A spring-loaded slider in a guitar needs a rear stop that can be reset by finger. Use the outer face of the rear post as the datum, with forward positive.

The post is 5 mm thick, with a 6.5 H7 bore that has a 0.5 mm chamfer at the datum. Your part seats on that face under up to 37 N, lifts off rearward in use, and is guided by the bore with 0.05 to 0.15 mm of play. It threads onto an M4 × 0.7 rod whose rear end is set between 1.6 and 9.1 mm behind the datum. A nylon patch lies 2 to 12 mm from that end and brakes the thread.

Ahead of the post sits a spring with a 7.1 mm bore, which needs centring. A nut with a 4.5 mm spigot compresses it from the far end. Your part must stop that spigot when the spring is 19 to 19.9 mm long. The cavity floor is 7 mm below the axis. Make 1,500 a year.

One turned piece can do all of this: a head that seats on the post and a sleeve that runs through it. The spigot must be stopped 19.5 to 20.4 mm ahead of the datum, so the sleeve is 20 mm long. At 6.43 mm h7 it has 0.07 to 0.10 mm of play in the post, and it centres the spring beyond.

Threading all 25.5 mm would be over six diameters, too deep to tap comfortably. I bore the front 13.5 mm to 4.3 mm clear and keep 12 mm of thread at the head. With the rod at its furthest forward, about 7.6 mm still engages, and the patch still grips.

The 10 mm head is 5.5 mm long and comes from straight-knurled brass rod. A 0.4 mm radius strengthens the sleeve's root and fits inside the post's chamfer. Sleeve, stop face and thread are cut in one chucking so that the head seats flat.

CAD program (CadQuery, mm):

```python
"""Stop nut."""

import cadquery as cq

BORE_D = 6.5
ROD_D = 4
GUIDE_PLAY = 0.07  # up to 0.1 with h7 shafts
SLIDE_D, EDGE = BORE_D - GUIDE_PLAY, 0.3  # the sleeve
HEAD_D, HEAD_L, HEAD_CHAMFER = 10, 5.5, 0.5
ROOT_R = 0.4  # where the sleeve meets the head
KNURL_TEETH, KNURL_DEPTH = 32, 0.3  # straight knurl, 1 mm pitch
SLEEVE_L = 20
SLEEVE_BORE_D, SLEEVE_BORE_L = 4.3, 13.5  # leaves three diameters of thread at the head


def knurled_nut(sleeve_l):
    """A knurled head below z = 0 and a sleeve above it, threaded through."""
    head = cq.Workplane("XY").circle(HEAD_D / 2).extrude(-HEAD_L).edges("%CIRCLE").chamfer(HEAD_CHAMFER)
    sleeve = cq.Workplane("XY").circle(SLIDE_D / 2).extrude(sleeve_l).faces(">Z").edges().chamfer(EDGE)
    root = cq.selectors.BoxSelector(
        (-SLIDE_D / 2 - 0.5, -SLIDE_D / 2 - 0.5, -0.5),
        (SLIDE_D / 2 + 0.5, SLIDE_D / 2 + 0.5, 0.5),
        boundingbox=True,
    )
    knurl = (
        cq.Workplane("XY")
        .polarArray(HEAD_D / 2, 0, 360, KNURL_TEETH)
        .polygon(4, 2 * KNURL_DEPTH)
        .extrude(-HEAD_L)
    )
    return (
        head.union(sleeve)
        .edges(root)
        .fillet(ROOT_R)
        .faces(">Z")
        .workplane()
        .cskHole(ROD_D, ROD_D + 2 * EDGE, 90)
        .faces("<Z")
        .workplane()
        .cskHole(ROD_D, ROD_D + 2 * EDGE, 90)
        .cut(knurl)
    )


result = knurled_nut(SLEEVE_L).faces(">Z").workplane().hole(SLEEVE_BORE_D, SLEEVE_BORE_L)
```
